Two of these connect a toy's removable salt-water cell to its motor leads, so we need 200,000 a year.

Each is pushed forward by hand into a plastic slot, onto a shelf 1.4 mm thick. Datum: the top of the shelf at its rear edge. The shelf runs 6.8 mm forward to a wall, in which the slot goes on. The slot is 3.4 mm wide, and 3.54 mm about 0.6 mm ahead of the datum.

A flat metal tab, 2.4 mm wide, slides in from the front and stops 6.6 mm ahead of the datum. A roof stops it from above when the tab's underside is 1.3 mm over the shelf. Press it up with about 0.5 N. The tab arrives with 1 to 2 N of push, which must not drive the contact out.

A lead is soldered on at the rear. The current is about 25 mA, and salt water may creep along the tab.

The part must be spring, conductor and clip in one. Phosphor bronze strip, 0.15 mm thick, does all three and can be blanked and bent at 200,000 a year. The blank is 3 mm wide and 3.8 mm over its barbs, so the strip must be wider than that. Nickel plating guards it against the brine.

The strip lies on the shelf, turns down behind it and runs back underneath, so that it clamps the shelf. This jaw is shown as it sits, where it narrows only from 1.40 to 1.36 mm. To grip, it must be bent 2.5° further shut than drawn, which is 4.6 × sin 2.5° = 0.2 mm at its lip. The short upright at the back takes the lead.

Forward, a leaf about 6.5 mm long rises at 10.5° and meets the tab 8 mm ahead of the datum. It is shown as it sits, pressed down 0.55 mm. Its rate is 3 × 110,000 × 0.00084 / 6.5³ = 1.0 N/mm, which gives 0.55 N at about 320 MPa. The tip bends down to a 35° ramp that the tab can climb.

Two barbs spread the seat to 3.8 mm. They bite 0.13 mm into each side of the slot and resist the tab's push.

The model, in CadQuery:

```python
"""Contact, as it sits on its shelf. The origin is on the shelf's top, 0.1 mm ahead of its rear edge; -y is forward and z is up."""

import math
import cadquery as cq

SLOT_W = 3.4
CONTACT_T, CONTACT_W, CONTACT_R = 0.15, 3, 0.4
CONTACT_BARB_W = SLOT_W + 0.4  # bites 0.13 a side where the slot's draft has widened it
CONTACT_SEAT = 1.6
CONTACT_LEAF = ((10.5, 6.3), (-45, 1.6))
CONTACT_BARB = ((CONTACT_W / 2, -CONTACT_SEAT + 0.2), (CONTACT_BARB_W / 2, -0.7), (CONTACT_BARB_W / 2, -0.35), (CONTACT_W / 2, -0.2))
CONTACT_JAW = ((-90, 0.6), (-90.5, 4.6), (25, 0.7))


def both_sides(points):
    """Closes the points of one side with their mirror image."""
    return [*points, *[(-x, y) for x, y in reversed(points)]]


def ahead(heading):
    """The unit vector along a heading in degrees."""
    return cq.Vector(math.cos(math.radians(heading)), math.sin(math.radians(heading)))


def strip(start, heading, steps, offset):
    """One face of a bent strip, offset to the left of its middle line, from start onward; steps are (bend, flat) pairs.

    Gives the three points of each bend's arc, then the tip.
    """
    here, runs = cq.Vector(*start) + ahead(heading + 90) * offset, []
    for bend, flat in steps:
        side = 1 if bend > 0 else -1
        reach = side * (CONTACT_R + CONTACT_T / 2) - offset
        centre = here + ahead(heading + 90) * reach
        middle, end = (centre - ahead(heading + turn + 90) * reach for turn in (bend / 2, bend))
        runs.append((here, middle, end))
        heading += bend
        here = end + ahead(heading) * flat
    return [*runs, (here,)]


def backward(runs):
    """The same face, from its tip back to its start."""
    return [run[::-1] for run in reversed(runs)]


def make_contact():
    # A clip for the shelf of its slot (z = 0), with a leaf that reaches forward from the first bend (y = -CONTACT_SEAT)
    ends = (-CONTACT_SEAT, CONTACT_T / 2), (0, CONTACT_T / 2)
    leaf = [(-bend, flat) for bend, flat in CONTACT_LEAF]
    runs = [
        *backward(strip(ends[0], 180, leaf, -CONTACT_T / 2)),
        *strip(ends[1], 0, CONTACT_JAW, CONTACT_T / 2),
        *backward(strip(ends[1], 0, CONTACT_JAW, -CONTACT_T / 2)),
        *strip(ends[0], 180, leaf, CONTACT_T / 2),
    ]
    tip = runs[0][0]
    profile = cq.Workplane("YZ").moveTo(tip.x, tip.y)
    for first, *arc in runs[1:]:
        profile = profile.lineTo(first.x, first.y)
        if arc:
            profile = profile.threePointArc(*arc)
    clip = profile.close().extrude(CONTACT_W / 2, both=True)
    barbs = cq.Workplane("XY").polyline(both_sides(CONTACT_BARB)).close().extrude(CONTACT_T)
    return clip.union(barbs)


result = make_contact()
```
